A toy's motor lies along the body, while its gear shafts lie across it; this gear turns the corner and starts the reduction. It spins on a 1.0 mm steel pin. Take the motor's axis, which crosses the pin's at a right angle, as zero along the pin. The motor's pinion has 8 teeth of module 0.3, is 3.2 mm across, and reaches from 3.25 to 5.25 mm from the pin's axis. It must be slowed by 3.75. The next wheel has 34 teeth of module 0.3, lies from -0.5 to 0.6 mm, and its axis is 6.3 mm from the pin. Bosses of the case stand at -2.78 and 2.45 mm, and a rib, also at -2.78 mm, runs from the pin toward the motor and backs the gear where the pinion pushes it. The torque is up to 1 mN m, the motor turns at 18,500 rpm, and the teeth push the gear away from the motor's axis. The case is greased. We need 200,000 a year.

Slowing 8 teeth by 3.75 takes 30, here as a crown of teeth on the face of a disc. They stand from 4.25 to 5.1 mm out, within the pinion's reach. Their shape changes along that width, because each radius passes the pinion at a different speed. The disc's face is at -1.7 mm, 0.1 mm clear of the pinion's tips.

The second set of teeth shares the axis. With 34 teeth at 6.3 mm in module 0.3, it has 8. It runs on to 2.3 mm, past the wheel that it drives, so the bore is 5.0 mm long and the gear wobbles little on its pin. A plain collar surrounds the unused teeth next to the disc.

Only 0.4 mm of wall is left between the small teeth's roots and the bore, and nylon fills that more easily than acetal. The disc's back takes the thrust, so the gate's stub lies in a well 0.35 mm deep.

The part in CadQuery (millimetres):

```python
"""Crown gear."""

import math
import cadquery as cq

RIB_DRAFT = 0.6
PLAY = 0.1
PRESSURE_ANGLE, SHIFT, BACKLASH = 20, 0.4, 0.06
PINION_DEDENDUM, ROOT_FILLET, ROOT_LEAN = 1.25, 0.38, 10  # a pinion's gaps: depth and corner radius in modules, and the lean of their sides
STAGES = [(8, 30), (8, 34), (8, 34), (9, 30)]  # pinion and wheel, from the motor on
MODULES = (0.3, 0.3, 0.3, 0.4)
CLUSTERS = [(-2.7, -1.7, 2.3), (-0.5, 0.6, 3.8), (0.9, 2.7, 6.7)]  # depth of the back, of the wheel's face and of the pinion's end
CROWN_R, CROWN_TIP = (4.25, 5.1), -1.0
PIN_BORE = 1.05
WELL_R, WELL_D, WELL_DEPTHS, WELL_DRAFT = 2.2, 1.0, (0.35, 0.35, 0.45), 30  # a well in each cluster's back keeps the gate's vestige under that thrust face


def post(start, way, d, length, draft=RIB_DRAFT):
    """A round post of diameter d at its start, which widens by the draft along its way."""
    widened = d / 2 + length * math.tan(math.radians(draft))
    return cq.Workplane(obj=cq.Solid.makeCone(d / 2, widened, length, cq.Vector(*start), cq.Vector(*way)))


def bore(d, start, end, first=0.15):
    """A hole along Z with a lead-in at its start."""
    r = d / 2
    profile = [(0, start), (r + first, start), (r, start + first), (r, end), (0, end)]
    return cq.Workplane("XZ").polyline(profile).close().revolve(360, (0, 0, 0), (0, 1, 0))


def tip_radius(teeth, module):
    """Pinions are shifted out."""
    return module * (teeth / 2 + 0.95 + SHIFT)


def base_radius(teeth, module):
    return module * teeth / 2 * math.cos(math.radians(PRESSURE_ANGLE))


def flank_angle(teeth, module, r):
    """Half the angle that a pinion's involute tooth takes up at the radius r."""
    angle, here = math.radians(PRESSURE_ANGLE), math.acos(min(base_radius(teeth, module) / r, 1))
    return (math.pi / 2 + 2 * SHIFT * math.tan(angle)) / teeth + math.tan(angle) - angle - math.tan(here) + here


def pinion(teeth, module, start, end):
    """A pinion with a tooth on X; its gaps have a flat floor for the wheel's tips."""
    base, tip = base_radius(teeth, module), tip_radius(teeth, module)
    root = module * (teeth / 2 - (PINION_DEDENDUM - SHIFT))
    radii = [base + (tip - base) * (k / 4) ** 1.5 for k in range(5)]

    # half the width of a gap's floor
    half_gap = math.pi / teeth - flank_angle(teeth, module, base)
    drop = base * math.cos(half_gap) - root
    floor = base * math.sin(half_gap) - drop * math.tan(math.radians(ROOT_LEAN))
    corner_r, corner_angle = math.hypot(root, floor), math.atan2(floor, root)

    def polar(r, angle):
        return (r * math.cos(angle), r * math.sin(angle))

    outline = cq.Workplane("XY", origin=(0, 0, start))
    for k in range(teeth):
        middle, gap = 2 * math.pi * k / teeth, 2 * math.pi * (k + 0.5) / teeth
        rising = [polar(r, middle - flank_angle(teeth, module, r)) for r in radii]
        falling = [polar(r, middle + flank_angle(teeth, module, r)) for r in radii[::-1]]
        outline = outline.lineTo(*rising[0]) if k else outline.moveTo(*rising[0])
        outline = (
            outline.spline(rising[1:], includeCurrent=True)
            .lineTo(*falling[0])
            .spline(falling[1:], includeCurrent=True)
            .lineTo(*polar(corner_r, gap - corner_angle))
            .lineTo(*polar(corner_r, gap + corner_angle))
        )
    return (
        outline.close()
        .extrude(end - start)
        .edges("|Z")
        .filter(lambda e: math.hypot(e.Center().x, e.Center().y) < (root + base) / 2)
        .fillet(ROOT_FILLET * module)
    )


def crown_tooth():
    """A face-gear tooth on X: at each radius it is the rack that rolls on the motor's pinion there."""
    (teeth, crown), wires = STAGES[0], []
    for r in CROWN_R:
        rolling = r * teeth / crown
        slope = math.tan(math.acos(base_radius(teeth, MODULES[0]) / rolling))
        half = math.pi * r / crown - rolling * flank_angle(teeth, MODULES[0], rolling) - BACKLASH / 2
        side = [(half + (-z - rolling) * slope, z) for z in (CLUSTERS[0][1], -rolling)]
        side.append((half - (rolling + CROWN_TIP) * max(slope, 0.5), CROWN_TIP))
        points = [(r, y, z) for y, z in side] + [(r, -y, z) for y, z in side[::-1]]
        wires.append(cq.Wire.makePolygon([cq.Vector(*p) for p in points], close=True))
    return cq.Solid.makeLoft(wires, True)


stage = 0

back, face, end = CLUSTERS[stage]
part = cq.Workplane("XY", origin=(0, 0, back)).circle(CROWN_R[1] + 0.06).extrude(face - back)

tooth = crown_tooth()
for k in range(STAGES[0][1]):
    part = part.union(cq.Workplane(obj=tooth.rotate(cq.Vector(0, 0, 0), cq.Vector(0, 0, 1), 360 * k / STAGES[0][1])))

part = (
    part.union(post((0, 0, CROWN_TIP + PLAY), (0, 0, -1), 2 * tip_radius(STAGES[1][0], MODULES[1]) + PLAY, CROWN_TIP + PLAY - face))  # shrouds the pinion's idle end
    .union(pinion(STAGES[stage + 1][0], MODULES[stage + 1], face, end))
    .cut(bore(PIN_BORE, back, end, 0.2))
    .cut(post((WELL_R, 0, back + WELL_DEPTHS[stage]), (0, 0, -1), WELL_D, WELL_DEPTHS[stage], WELL_DRAFT))
)

result = part
```
